Two of a toy quadcopter's four rotors turn anticlockwise, seen from above. This is their propeller. Measure from the motor's front face, upward along the shaft.

- The shaft is 0.8 mm in diameter and ends at 5 mm. A fixed nose round it is 2.2 mm across and 0.5 mm high.
- A guard surrounds the rotor from -2.2 to 3.8 mm. Its bore radius is 16.9 mm up to 0.8 mm, then opens to 18 mm at the top.
- Fixed struts below reach up to -0.7 mm.
- Lift 0.061 N in a hover at about 22,000 rpm; expect 28,000 rpm at full power.
- The motor gives 0.55 mN m continuously and 1.2 mN m at stall.
- Owners fit and remove it by hand. Blades will strike walls and furniture.
- 600,000 a year, used indoors.

Wall strikes and thin blades settle the material: PA6 is tough, and our presses fill it at 0.6 mm. It is injection moulded, parting along the blades' edges.

The diameter is 31.6 mm, which leaves at least 1.1 mm to the guard. Lifting 0.061 N draws air through that disc at about 5.7 m/s. At 12 mm radius and 22,000 rpm the blade moves at 27.6 m/s, so the air arrives at 12 degrees. I set the blade there at 23 degrees, a pitch of 32 mm, which leaves 11 degrees to make lift. Four blades, up to 5.7 mm wide in plan, share the load.

The hub is hollow, with a 0.7 mm skirt round a slim boss, to avoid a thick lump that would sink and add mass. The boss has a blind 0.75 mm bore for the 0.8 mm shaft. Held between 0.70 and 0.78 mm, even the widest bore grips. The bore's floor stops on the shaft's end and keeps the hub 0.8 mm above the motor's face.

CAD program (CadQuery, mm):

```python
"""Propeller CCW. It is drawn from the underside of its hub, z = 0, which sits 0.8 mm above the motor's front face.

LEDGE_Z, MOTOR_Z and PROP_Z are heights in the whole aircraft; they serve only to find the bore's depth.
"""

import math
import cadquery as cq

DRAFT = 1
LEDGE_Z = 2.2
PROP_Z, PROP_R, BLADES = 18, 15.8, 4
HUB_R, HUB_HIGH, HUB_DOME = 3.55, 7, 3
HUB_WALL, HUB_HOLLOW, BOSS_R, BOSS_Z = 0.7, 4.9, 1.3, 0.3  # the boss stands back from the motor's nose
PROP_BORE = 0.75
PROP_LEAD_IN = 0.3
EYE_D, EYE_DEEP = 0.9, 1.8  # the small hole in the dome
TRAILING_Y, BLADE_THICK = -1.9, 0.6
BLADE_FORM = [  # share of the chord, share of the thickness: a tapered trailing edge and a round nose
    (0, 0.4), (0.05, 0.72), (0.14, 1), (0.3, 1), (0.52, 1), (0.73, 1), (0.88, 1), (0.96, 0.85), (1, 0.4)]
BLADE_ROWS = [  # radius, y of the leading edge, heights of the trailing and the leading edge, camber
    (2, 2, 0.5, 3.3, 0.1), (4, 3, 0.4, 3.7, 0.25), (6, 3.6, 0.4, 3.7, 0.35), (8, 3.75, 0.45, 3.5, 0.38),
    (10, 3.45, 0.55, 3.1, 0.36), (12, 2.95, 0.65, 2.7, 0.32), (14, 2.2, 0.8, 2.35, 0.26), (16, 1.4, 0.95, 2.05, 0.2)]
MOTOR_LONG = 15
SHAFT_OUT = 5
MOTOR_Z = LEDGE_Z + MOTOR_LONG
PROP_SEAT = MOTOR_Z + SHAFT_OUT - PROP_Z  # the shaft's end stops on the bore's floor


def lean(height, angle=DRAFT):
    return height * math.tan(math.radians(angle))


def blade_line(row, form):
    """A curve across a blade from the trailing edge to the leading one. form: shares of the chord, and of the half thickness above the mean line."""
    x, lead_y, trail_z, lead_z, camber = row
    steep = math.hypot(1, (lead_z - trail_z) / (lead_y - TRAILING_Y))
    points = [cq.Vector(x, TRAILING_Y + u * (lead_y - TRAILING_Y), trail_z + u * (lead_z - trail_z) + steep * (4 * u * (1 - u) * camber + share * BLADE_THICK / 2))
              for u, share in form]
    return cq.Edge.makeSpline(points, parameters=list(range(len(points))))


def blade_section(row):
    back, face = blade_line(row, BLADE_FORM), blade_line(row, [(u, -share) for u, share in BLADE_FORM])
    return cq.Wire.assembleEdges([
        back,
        cq.Edge.makeLine(back.endPoint(), face.endPoint()),
        face,
        cq.Edge.makeLine(face.startPoint(), back.startPoint()),
    ])


def hub_hollow():
    """The ring-shaped room between the hub's skirt and the boss for the shaft."""
    deep, outer = HUB_HOLLOW, HUB_R - HUB_WALL
    return (
        cq.Workplane("XZ")
        .polyline([(0, 0), (outer, 0), (outer - 0.15, deep), (BOSS_R + 0.1, deep), (BOSS_R, BOSS_Z), (0, BOSS_Z)])
        .close()
        .revolve(360, (0, 0, 0), (0, 1, 0))
        .faces(">Z").edges("%CIRCLE").fillet(0.4)
    )


def prop_seat():
    """The blind bore with its lead-in."""
    bore_r = PROP_BORE / 2
    mouth_r = bore_r + lean(PROP_LEAD_IN, 30)
    return (
        cq.Workplane("XZ")
        .polyline([(0, 0), (mouth_r, 0), (mouth_r, BOSS_Z), (bore_r, BOSS_Z + PROP_LEAD_IN), (bore_r, PROP_SEAT), (0, PROP_SEAT)])
        .close()
        .revolve(360, (0, 0, 0), (0, 1, 0))
    )


def make_propeller_ccw():
    disc = cq.Workplane("XY").circle(PROP_R).extrude(HUB_HIGH).rotate((0, 0, 0), (0, 0, 1), 45)
    blade = cq.Workplane(obj=cq.Solid.makeLoft([blade_section(row) for row in BLADE_ROWS])).intersect(disc)
    propeller = (
        cq.Workplane("XZ")
        .moveTo(0, 0)
        .lineTo(HUB_R, 0)
        .lineTo(HUB_R, HUB_HIGH - HUB_DOME)
        .ellipseArc(HUB_R, HUB_DOME, 0, 90)
        .close()
        .revolve(360, (0, 0, 0), (0, 1, 0))
    )
    for i in range(BLADES):
        propeller = propeller.union(blade.rotate((0, 0, 0), (0, 0, 1), i * 360 / BLADES))
    eye = cq.Workplane("XY", origin=(0, 0, HUB_HIGH)).circle(EYE_D / 2).extrude(-EYE_DEEP)
    return propeller.cut(hub_hollow()).cut(prop_seat()).cut(eye)


result = make_propeller_ccw()
```
